A spraying drone's arm folds on an upright hinge, and this hand lever must draw it home over the last millimetre and stay locked in flight; it is hosed down every night, and 800 are needed a year. It turns on an 8 mm bolt in a fixed lug 16 mm wide and catches an 8 mm pin, 40 mm long, in the arm's own 16 mm lug, 38 mm across from the bolt and 10 mm below it; 11 mm beyond the pin, on the line from bolt to pin, that lug ends in a 6 mm hole, 4.6 mm deep, for a locking pin. It opens by 58 degrees, holds 2.3 kN when someone shoves the arm, and clears a round collar centred 14 mm toward the pin and 67 mm below the bolt, with a radius of 55 mm on the bolt's side and 48 mm on the pin's. A 4 mm sensor stands out of the collar under one cheek and must see the shut lever from no more than 1.5 mm; its tip is 45 mm across from the bolt toward the pin, 22.8 mm below the bolt and 17 mm to one side of the lever's middle.

The pull of 2.3 kN must never open the lever, so the hook's bearing face is turned 2.5 degrees past centre: load on the pin holds it shut. The face acts as a cam and draws the pin in by 1 mm.

I mill it from 6061-T6, 40 mm wide to match the pin. A slot from below straddles both lugs. It is 16.7 mm wide, and the spare 0.7 mm takes a wave washer that keeps the lever where the hand leaves it. The two cheeks left are 23.3 mm wide together, so the bolt presses on their holes with 2300/(8 x 23.3) = 12 MPa. The steel pin meets the hook's flat face only along a line: with 99 N/mm, a radius of 4 mm and a contact modulus of 57 GPa, the peak is sqrt(99 x 57000/(3.14 x 4)) = 670 MPa. 6061-T6 begins to yield there at about 490, so a full shove presses a fine line into the face and may crack its anodising. The mean of 530 MPa stays below the alloy's hardness of about 930, so the line is only micrometres deep and the hook holds.

The slot stops 58 mm from the pivot. The solid tip beyond it is the handle, and it has an M10 thread on the line from bolt to pin for a sprung index plunger, which drops into the lug's hole. The underside follows the collar and passes 1 mm over the middle of the sensor's tip; the tip is tilted 18 degrees to it, so its near edge clears by 0.4 mm. The lower corner behind the bolt has a radius of 12 mm, which clears the collar by 0.7 mm at 58 degrees; one of 10 mm would meet it at 55 and cut 0.1 mm into it at 58. Anodising stands the daily hosing, and yellow makes an open latch easy to see.

CAD program (CadQuery, mm):

```python
"""Latch lever. Its hook is a cam that draws the catch pin in by 1 mm and stops past centre, so that the arm's load holds it shut. An index pin secures it.
The origin is the collar's centre, in the lever's middle plane: x runs along the bolt, y toward the pin, z up."""

from math import sin, tan
import cadquery as cq

latch_w = 40
lug_w = 16
latch_pivot, catch = (-14, 67), (24, 57)
past_centre = 2.5
latch_slot_end = 44


def sketch(plane, corners):
    """A closed outline on workplane plane through corners (u, v) or (u, v, radius)."""
    points = [cq.Vector(c[0], c[1], 0) for c in corners]
    radii = [c[2] if len(c) > 2 else 0 for c in corners]
    for k, (corner, r) in enumerate(zip(points, radii)):
        back, on = (points[k - 1] - corner).normalized(), (points[(k + 1) % len(points)] - corner).normalized()
        half = back.getAngle(on) / 2
        start = corner + back * (r / tan(half))
        plane = plane.lineTo(start.x, start.y) if k else plane.moveTo(start.x, start.y)
        if r:
            middle = corner + (back + on).normalized() * (r / sin(half) - r)
            plane = plane.threePointArc(middle, corner + on * (r / tan(half)))
    return plane.close()


latch_line = (cq.Vector(0, *catch) - cq.Vector(0, *latch_pivot)).normalized()

latch_roof = 67
latch_slot = (-lug_w / 2 - 0.7, lug_w / 2)  # room for the wave washer on one side

# The first corner, behind the bolt, is round enough to swing clear of the collar
lever = sketch(
    cq.Workplane("YZ", origin=(-latch_w / 2, 0, 0)),
    [(-28, 56, 12), (-28, 84, 14), (14, 84, 30), (48, 64, 30), (64, 32, 3), (57, 28, 3), (42, 42, 20), (22, 48, 20),
     (4, 56, 10)],
).extrude(latch_w)

hook = cq.Workplane(cq.Plane(origin=(-latch_w / 2, *catch), xDir=latch_line, normal=(1, 0, 0))).transformed(
    rotate=(0, 0, -past_centre)
)
lever = lever.cut(
    sketch(hook, [(4, 4, 3.2), (-4.6, 4, 3.2), (-5, -6), (-8.5, -18), (4, -18)]).extrude(latch_w)
)

for end, top in ((latch_slot_end, latch_roof), (4, 90)):
    slot = (
        cq.Workplane("XY", origin=(latch_slot[0], -50, 20))
        .box(latch_slot[1] - latch_slot[0], end + 50, top - 20, centered=False)
        .edges("|Z")
        .fillet(5.5)
    )
    lever = lever.cut(slot)

pivot_hole = cq.Workplane("YZ", origin=(-latch_w / 2, *latch_pivot)).circle(8 / 2).extrude(latch_w)
index_hole = (
    cq.Workplane(cq.Plane(origin=cq.Vector(0, *catch) + latch_line * 39, xDir=(1, 0, 0), normal=latch_line * -1))
    .circle(10 / 2)
    .extrude(20)
)
lever = lever.cut(pivot_hole).cut(index_hole)

result = lever
```
